This is the bottom of a robot's flameproof pan-tilt head, 60 a year, outdoors. It closes an upright aluminium sleeve, 208 × 154 mm outside, with a 188 × 120 mm mouth of 13 mm corner radius and twelve M4 threads in its rim. The sleeve's long walls, 17 mm thick, tend to bulge, and are rebated 4.3 mm deep beyond 72 mm from the centre line. The pan axis lies 39 mm behind the sleeve's centre. There a bearing hub comes up from below, with a 64.9 mm spigot, six M5 screws on 106 mm and a nose 58 mm across. The worm drive's bracket stands 18 mm above the hub's face and 11 mm above the sleeve's rim, on four M5 screws 28 and 50 mm to the right of the axis, 24.5 mm ahead and behind. It must hold 10 bar with flame paths of at least 12.5 mm, carry a 28 kg head, and take a 200 N hand 230 mm from the axis.

I mill it from 6061-T6 plate on both sides, because spigot, hub bore and drive seat must be true to each other.

The rim is 7 mm thick and takes the twelve M4 screws. At 10 bar they share about 22.4 kN, 1.9 kN each, or 213 MPa. A spigot 20 mm high enters the sleeve with 0.05 mm of gap on each side. Its O-ring groove lies near the top, which leaves about 14 mm of unbroken flame path below.

Round the hub the floor is 18 mm thick. This brings the bracket to its height and lets the M5 threads from both sides end blind, so they open no path for a flame. Ahead of the hub it is milled down to 10 mm to save mass.

A rib 4 mm high along each long side fits the sleeve's rebate and holds the wall in when pressure pushes it out.

The part in build123d (millimetres):

```python
"""Body floor."""

import math
from build123d import *

PAN_X = 95
PITCH = {3: 0.5, 4: 0.7, 5: 0.8, 6: 1, 8: 1.25, 12: 1.5, 16: 1.5, 30: 1.5}
CLEAR = {3: 3.4, 4: 4.5, 5: 5.5, 6: 6.6, 8: 9}
SPIGOT_PLAY = 0.1
FLAME_L = 25  # flame path of every drive shaft
CORD_W = 3
CORD_DEPTH = 2
LIP_T = 4
LIP_L = 20
LIP_END = 2
SEAL_W = 7
BODY_FRONT = -48
BODY_REAR = 160
BODY_Y = 77
BODY_FOOT = 787
PLATE_T = 7
BODY_R = 10
BODY_WALL, SIDE_WALL, BODY_BEVEL = 10, 17, (20, 10)  # the long walls hold the hubs' blind threads, and are bevelled off toward the narrower ends
KEEPER_Y = 72
KEEPER_H = 4
KEEPER_L = 160
BODY_X, BODY_L = (BODY_FRONT + BODY_REAR) / 2, BODY_REAR - BODY_FRONT
BODY_BOLTS = [(x - BODY_X, y * (BODY_Y - SIDE_WALL + KEEPER_Y) / 2) for x in (-25, 35, 70, 137) for y in (-1, 1)] + [(x * (BODY_L - BODY_WALL) / 2, y) for x in (-1, 1) for y in (-45, 45)]
HUB_D = 130
HUB_L = 31
HUB_SPIGOT = 65
HUB_PCD = 106
BALL_W = 8
HUB_BEARING, HUB_THREAD = HUB_L - SEAL_W - 1 - BALL_W, 10.5  # the screws' holes are blind, with over 3 of metal behind the drill's point
SLEEVE_L = FLAME_L + 2
HUB_REACH = SLEEVE_L + BALL_W - HUB_BEARING
WHEEL_SPACER = 8  # between each worm wheel and its bearing
MODULE = 1.5
TEETH = 40
WORM_D = 18
WHEEL_PLANE = 17
WORM_Y = (MODULE * TEETH + WORM_D) / 2
WORM_Z = 27
WORM_FIX = [(x, WORM_Y + y) for x in (-24.5, 24.5) for y in (-11, 11)]
UP, DOWN, REAR, FRONT, RIGHT, LEFT = (Vector(v) for v in [(0, 0, 1), (0, 0, -1), (1, 0, 0), (-1, 0, 0), (0, 1, 0), (0, -1, 0)])
ABOVE, BELOW = (Align.CENTER, Align.CENTER, Align.MIN), (Align.CENTER, Align.CENTER, Align.MAX)
SIDES = (-1, 1)


def circle_of(count, pcd, z=0, start=0, centre=(0, 0)):
    turns = [math.radians(start + 360 * k / count) for k in range(count)]
    return [Vector(centre[0] + pcd / 2 * math.cos(a), centre[1] + pcd / 2 * math.sin(a), z) for a in turns]


def level(spots, z):
    return [Vector(x, y, z) for x, y in spots]


def facing(spots, way):
    """A place at each spot, with z along way."""
    return [Plane(spot, z_dir=way).location for spot in spots]


def both_halves(half):
    """An outline from its half on the positive side of its first coordinate."""
    return [*half, *[(-u, v) for u, v in reversed(half)]]


def outline(corners, radius=0, plane=Plane.XY):
    """A sketch through corners, which radius rounds."""
    area = sum(a[0] * b[1] - a[1] * b[0] for a, b in zip(corners, [*corners[1:], corners[0]]))
    with BuildSketch(plane) as sketch:
        Polygon(*(corners if area > 0 else corners[::-1]), align=None)
        if radius:
            fillet(sketch.vertices(), radius)
    return sketch.sketch


def hole(spots, way, d, depth):
    with Locations(*facing(spots, way)):
        Cylinder(d / 2, depth, align=BELOW, mode=Mode.SUBTRACT)


def drilled(spots, way, d, depth):
    """Blind holes that end in the drill's point."""
    hole(spots, way, d, depth)
    with Locations(*facing([Vector(s) - way * depth for s in spots], -way)):
        Cone(d / 2, 0, 0.3 * d, align=ABOVE, mode=Mode.SUBTRACT)


def tapped(spots, way, m, depth):
    hole(spots, way, m, depth)
    drilled(spots, way, m - PITCH[m], depth + 2 * PITCH[m])


def sealed_lip(mouth_plan, length, solid, z=0, way=DOWN):
    """A cover's spigot, hollow beyond solid, with an O-ring's groove near its end. mouth_plan(inset) is the opening that it enters."""
    extrude(Pos(0, 0, z) * mouth_plan(SPIGOT_PLAY / 2), length, way)
    extrude(Pos(0, 0, z + way.Z * solid) * mouth_plan(LIP_T), length, way, mode=Mode.SUBTRACT)
    extrude(Pos(0, 0, z + way.Z * (length - LIP_END)) * (mouth_plan(-1) - mouth_plan(CORD_DEPTH)), CORD_W, -way, mode=Mode.SUBTRACT)


PAN_WHEEL_Z, TILT_WHEEL_Y = (wall + HUB_REACH + WHEEL_SPACER for wall in (BODY_FOOT, -BODY_Y))  # where the wheels bear on their spacers
PAN_DRIVE = Pos(PAN_X, 0, PAN_WHEEL_Z + WHEEL_PLANE - WORM_Z)  # stands on a pad of the floor


def body_plan(outset=0):
    with BuildSketch() as plan:
        side = both_halves([(BODY_L / 2, BODY_Y - BODY_BEVEL[1]), (BODY_L / 2 - BODY_BEVEL[0], BODY_Y)])
        add(outline([*side, *((-x, -y) for x, y in side)], BODY_R))
        if outset:
            offset(amount=outset)
    return plan.sketch


def body_mouth(inset):
    with BuildSketch() as plan:
        RectangleRounded(BODY_L - 2 * (BODY_WALL + inset), 2 * (BODY_Y - SIDE_WALL - inset), 13 - inset)
    return plan.sketch


def along_sides(inner, length, outset=0):
    """The two strips of the body's plan that lie further out than inner."""
    with BuildSketch() as plan:
        with Locations([(0, s * (inner + SIDE_WALL / 2)) for s in SIDES]):
            RectangleRounded(length, SIDE_WALL, 2)
        add(body_plan(outset), mode=Mode.INTERSECT)
    return plan.sketch


def worm_seats(drive, cover):
    """Where a worm bracket's screws enter a cover whose origin lies at that height."""
    return [(drive * Pos(x, y)).position - Vector(BODY_X, 0, cover) for x, y in WORM_FIX]


LIP_INSIDE = BODY_Y - SIDE_WALL - LIP_T

pad, axis = PAN_DRIVE.position.Z - BODY_FOOT, (PAN_X - BODY_X, 0)
with BuildPart() as floor:
    extrude(body_plan(), PLATE_T)
    extrude(Pos(0, 0, PLATE_T) * along_sides(KEEPER_Y + SPIGOT_PLAY / 2, KEEPER_L), KEEPER_H, UP)
    sealed_lip(body_mouth, LIP_L, pad - PLATE_T, PLATE_T, UP)
    with BuildSketch(Plane.XY.offset(BODY_WALL)):  # thinner ahead of the hub
        with Locations((BODY_WALL + LIP_T - BODY_L / 2, 0)):
            RectangleRounded(PAN_X - HUB_D / 2 - BODY_FRONT - BODY_WALL, 2 * LIP_INSIDE, 13 - LIP_T, align=(Align.MIN, Align.CENTER))
    extrude(amount=pad - BODY_WALL, mode=Mode.SUBTRACT)
    hole(level(BODY_BOLTS, PLATE_T), UP, CLEAR[4], PLATE_T)
    hole(level([axis], pad), UP, HUB_SPIGOT, pad)
    tapped(circle_of(6, HUB_PCD, 0, 30, axis), DOWN, 5, HUB_THREAD)
    tapped(worm_seats(PAN_DRIVE, BODY_FOOT), UP, 5, 9)

result = floor.part
```
